We need the column that carries a robot arm above its floor frame. Take the centre of the frame's foot plate, top face, as datum. That steel plate is 280 x 216 mm, with a 60 mm hole through its middle that vents the column. The underside of the arm's round steel seat plate, 250 mm in diameter, is at 488 mm. Six M8 threads, cut last, run right through the seat plate on a 203 mm circle and must stay open below.

The arm can put 850 N m of bending into the column, in any direction, and the same in twist. Its tool works up to 1.5 m out, and bending of the column alone may drop it by no more than 0.5 mm. The column stands indoors in board dust. We build 120 a year.

Stiffness decides this part. The threads reach inward to 203 − 8 = 195 mm, so I take a tube of 194 mm outside diameter, about the largest that leaves them open. As they are cut last, they may run through the edge of the weld. It also leaves 11 mm on each long side of the foot plate for a weld.

With a 5 mm wall the second moment is 13.3 million mm⁴. Under 850 N m the top tilts by 850,000 × 488 / (210,000 × 13.3 million) = 0.00015 rad, which is 0.22 mm at 1.5 m. A 114 x 5 mm tube would give about 1.2 mm and fail. Stress is only 6 MPa, so plain S235 is enough.

The tube is sawn square to 488 mm and welded at both ends, with no holes or machined faces. It is coated together with the frame.

The model, in FreeCAD:

```python
"""Pedestal tube."""

import FreeCAD as App
import Part
from FreeCAD import Vector

ARM_AT = (462, 580, 750)  # middle of the mounting face
TUBE = 90
FRAME_Z = 145
DECK = FRAME_Z + TUBE  # top of the base rails
PEDESTAL_D = 194
PEDESTAL_WALL = 5
PEDESTAL_TOP_T = 15
PEDESTAL_FOOT_T = 12

PEDESTAL_LENGTH = ARM_AT[2] - PEDESTAL_TOP_T - DECK - PEDESTAL_FOOT_T
bore = PEDESTAL_D - 2 * PEDESTAL_WALL
d = PEDESTAL_D
length = PEDESTAL_LENGTH

ring = Part.makeCylinder(d / 2, length)
ring = ring.cut(Part.makeCylinder(bore / 2, length))

result = ring
Part.show(result)
```
